The second shaft of a miniature servo's gear train is a fixed steel pin, 0.8 mm across, and needs a compound gear, 300,000 a year. Heights are from the gear's lower end: an acetal motor pinion (8 teeth, module 0.15, shift 0.4) drives it 5.25:1 from 3.75 mm away, with teeth from 1.95 to 3.05 mm, and it drives an acetal wheel (43 teeth, module 0.15, shift -0.35, from 0 to 0.8 mm) 3.07:1 at 4.3 mm on the other side. On that second axis there are also a 2.8 mm pinion up to 1.95 mm, a 1.8 mm hub above it, and a 6.53 mm wheel from 2.95 mm up; the housing's thrust faces are at -0.04 and 2.79 mm. All teeth have 25 degrees pressure angle, and the gear carries 2.7 mN m at stall and turns at up to 6,500 rpm.

Only one level is free for a large wheel: above the neighbour's pinion and below its upper wheel. So this gear is built with its wheel on top, from 2.15 to 2.75 mm, which leaves 0.2 mm to each. The wheel has 42 teeth and measures 6.50 mm, and its tips pass the 1.8 mm hub at 0.15.

Below it the pinion has 14 teeth, since 43 / 14 = 3.07. The tooth force is only 2.7 / 1.06 = 2.55 N, so nylon is strong enough, and both meshes then pair it with acetal rather than with itself.

It is injection moulded with the bore finished in the mould. At 0.85 mm it has 0.05 of play, which a lightly loaded gear can stand, and it needs no reaming. Three gates sit in wells 0.25 mm deep in the wheel's free face, so their scars can't touch what passes above.

The part in CadQuery (millimetres):

```python
"""Gear 1. Its wheel lies above its pinion, between the wheel that it drives and the one above that."""

from math import acos, cos, pi, radians, sin, tan
import cadquery as cq

BORE_LEAD_IN = 0.1
MOTOR_Z = 12.0
PRESSURE_ANGLE = 25
ROOT_BLEND, BACKLASH = 0.3, 0.06  # in modules; each tooth is thinned by the last
# count, module, shift, addendum, dedendum
WHEEL_1 = (42, 0.15, -0.45, 1.1, 1.05)
PINION_1 = (14, 0.15, 0.45, 0.95, 1.35)
FACE_1 = 0.6
FACE_2 = 0.8
FACE_3 = 0.95
WHEEL_GAP = 0.2  # end play, 0.04 at each thrust face, brings two wheels 3 x 0.04 closer at most, and their bores let the rims tilt by 0.07
BORE_PLAY, GEAR_1_PLAY = 0.02, 0.05  # in reamed bores, and in the moulded bore of gear 1
GEAR_1_Z = GEAR_2_Z = MOTOR_Z + WHEEL_GAP
GEAR_3_Z = GEAR_2_Z + FACE_2 + WHEEL_GAP
WHEEL_1_Z = GEAR_3_Z + FACE_3 + WHEEL_GAP
GATE_ANGLES, GATE_R, GATE_WELL_D, GATE_WELL_DEPTH = (0, 120, 240), 1.8, 0.9, 0.25
PIN_B_D = 0.8


def level(z):
    return cq.Workplane("XY", origin=(0, 0, z))


def polar(r, angle):
    return r * cos(angle), r * sin(angle)


def tip_d(teeth):
    count, module, shift, addendum, _ = teeth
    return module * (count + 2 * (addendum + shift))


def toothed(teeth, z):
    """Involute spur outline, with a tooth on +X."""
    count, module, shift, addendum, dedendum = teeth
    alpha = radians(PRESSURE_ANGLE)
    base_r, tip_r = module * count / 2 * cos(alpha), tip_d(teeth) / 2
    root_r = tip_r - (addendum + dedendum) * module
    foot_r = max(base_r, root_r + ROOT_BLEND * module)
    mid_r = foot_r + 0.4 * (tip_r - foot_r)

    def half_tooth(r):
        roll = acos(base_r / r)
        return (pi / 2 + 2 * shift * tan(alpha) - BACKLASH) / count + tan(alpha) - alpha - tan(roll) + roll

    foot, mid, tip, pitch = half_tooth(foot_r), half_tooth(mid_r), half_tooth(tip_r), 2 * pi / count
    outline = level(z).moveTo(*polar(foot_r, -foot))
    for k in range(count):
        a = k * pitch
        outline = (
            outline.threePointArc(polar(mid_r, a - mid), polar(tip_r, a - tip))
            .threePointArc(polar(tip_r, a), polar(tip_r, a + tip))
            .threePointArc(polar(mid_r, a + mid), polar(foot_r, a + foot))
            .threePointArc(polar(root_r, a + pitch / 2), polar(foot_r, a + pitch - foot))
        )
    return outline.close()


def gate_wells(z):
    return level(z).polarArray(GATE_R, 0, 360, len(GATE_ANGLES)).circle(GATE_WELL_D / 2)


def running_bore(shaft_d, height, play=BORE_PLAY):
    """A gear's bore, with a lead-in at its lower end."""
    r = (shaft_d + play) / 2
    return (
        cq.Workplane("XZ")
        .polyline([(0, 0), (r + BORE_LEAD_IN, 0), (r, BORE_LEAD_IN), (r, height), (0, height)])
        .close()
        .revolve(360, (0, 0, 0), (0, 1, 0))
    )


pinion_h = WHEEL_1_Z - GEAR_1_Z
result = (
    toothed(PINION_1, 0)
    .extrude(pinion_h)
    .union(toothed(WHEEL_1, pinion_h).extrude(FACE_1))
    .cut(gate_wells(pinion_h + FACE_1).extrude(-GATE_WELL_DEPTH))
    .cut(running_bore(PIN_B_D, pinion_h + FACE_1, GEAR_1_PLAY))
)
```
